- Job: hold the two rubber buffers that a truck's battery is pushed against at the end of its bay.
- The bay is 248 mm wide between two steel walls, which can carry the part.
- Datum: the battery's end face when home. The buffers with their washers fill the first 27 mm behind it; an outer panel stands at 44 mm.
- Buffers: 30 mm across, M8 studs 16 mm long, washers 24 mm across and 2 mm thick. They sit 60 mm either side of the bay's middle, 420 mm over the floor.
- Load: 70 N/mm each. They are squeezed 5 mm in service and 7 mm while the battery is changed, many times a week.
- Dry, indoors. 50 a year.

The buffers push with 7 × 70 = 490 N each at most, so a plain bar across the bay is enough. I saw it from 40 × 12 mm flat bar, 248 mm long, and weld its ends to the walls.

The 12 mm gives the M8 studs one and a half diameters of thread. The holes go right through, because 14 mm of stud is left under the washer; its end comes out 2 mm behind the bar and stays 3 mm off the panel.

Each buffer sits 64 mm from a wall. Taken as simply supported, the bar sees 490 N × 64 mm = 31 N·m. Over the 768 mm³ left beside a hole that is 41 MPa, low for S235. The 40 mm height lets the 24 mm washers lie fully on the bar.

The part in build123d (millimetres):

```python
"""Battery stop.

Its origin is in the middle of its back, 39 behind the battery's end face; z points to the battery and y up.
"""

from build123d import *

MAST_DEEP = 100
WALL_T = 5
BAY_FRONT, BAY_REAR = -353, -MAST_DEEP - WALL_T
BAY_W = BAY_REAR - BAY_FRONT
BATTERY_STOP_T = 12
BATTERY_STOP_H = 40
BATTERY_BUFFER_X = 60
UP = Location()
SIDES = (-1, 1)
ON_BASE = (Align.CENTER, Align.CENTER, Align.MIN)


def at(x, y, z, way=UP):
    return Pos(x, y, z) * way


def drill(places, d, depth):
    with Locations(*places):
        Cylinder(d / 2, depth, align=(Align.CENTER, Align.CENTER, Align.MAX), mode=Mode.SUBTRACT)


with BuildPart() as bar:
    Box(BAY_W, BATTERY_STOP_H, BATTERY_STOP_T, align=ON_BASE)
    drill([at(s * BATTERY_BUFFER_X, 0, BATTERY_STOP_T) for s in SIDES], 8, BATTERY_STOP_T)

result = bar.part
```
